- Protects the bottom edge at each end of a wooden travelling box, 250 mm across, against knocks.
- Datum: the lower outer arris.
- Seat: a rebate 1.5 mm deep, running 11.5 mm up the end wall, and the flat underside of the base, 1.5 mm above the arris. The outside must finish flush; under the base, a felt starts 12 mm in from the end face and stands 0.5 mm proud of the edging.
- Behind it: the end wall, then the edge of a 9 mm plywood bottom, which starts 8.1 mm in from the end face and lies 1.5 to 10.5 mm above the arris.
- The plywood is 233.8 mm wide, centred on this edge; the long walls lie outside it.
- Neighbours: edging of the same section meets it at 90 degrees at both corners; upright edging stands on its top edge.
- It must stay on if the glue lets go.
- 240 a year.

Knocks land on the arris, so one angle covers both faces without a seam there. It is brass, sawn from stock angle to 11.5 x 11.5 x 1.5 mm, and needs no press tool. The arris is rounded to 1 mm.

Both ends are mitred at 45 degrees, so the neighbouring lengths meet in a line at the corner and no square end shows.

Glue is backed by nails through the upright leg. Nine holes of 1.5 mm are countersunk to 2.1 mm so that the heads can be dressed flush. They sit 5.75 mm above the arris, in line with the plywood edge; a 15 mm nail goes 6.9 mm into it and ties wall and bottom together. Seven holes are 29 mm apart. The outer two, 114 mm from the middle, hold the angle close to its mitres, and their nails still enter the plywood.

The model, in CadQuery:

```python
"""Base end binding: the origin is on the lower outer arris at mid-length, y points up and z into the box."""

import cadquery as cq

BOTH = -1, 1
DEPTH = 250
BAND, BRASS, ARRIS = 11.5, 1.5, 1
PIN_HEAD = 2.1
PIN_HOLE = 1.5
END_PINS = 7, 29  # count, pitch
CORNER_PINS = 228  # between the two outermost
OVER = cq.Plane(origin=(0, BAND / 2, 0), xDir=(1, 0, 0), normal=(0, 0, -1))


def about(size, middle=0):
    return middle - size / 2, middle + size / 2


def row(count, pitch):
    return [(i - (count - 1) / 2) * pitch for i in range(count)]


def brass_angle(length, pins):
    return (
        cq.Workplane("XY")
        .box(length, BAND, BAND, centered=(True, False, False))
        .faces("<Z")
        .edges("<Y or |Y")
        .fillet(ARRIS)
        .cut(
            cq.Workplane("XY", origin=(0, BRASS, BRASS))
            .box(length, BAND - BRASS, BAND - BRASS, centered=(True, False, False))
        )
        .copyWorkplane(cq.Workplane(OVER))
        .pushPoints([(x, 0) for x in pins])
        .cskHole(PIN_HOLE, PIN_HEAD, 90)
    )


run = DEPTH

result = brass_angle(run, [*row(*END_PINS), *about(CORNER_PINS)])
for way in BOTH:
    mitre = (
        cq.Workplane("XZ")
        .polyline([
            (way * (run / 2 + 2 * BAND), -2 * BAND),
            (way * (run / 2 + 2 * BAND), 2 * BAND),
            (way * (run / 2 - 2 * BAND), 2 * BAND),
        ])
        .close()
        .extrude(2 * BAND, both=True)
    )
    result = result.cut(mitre)
```
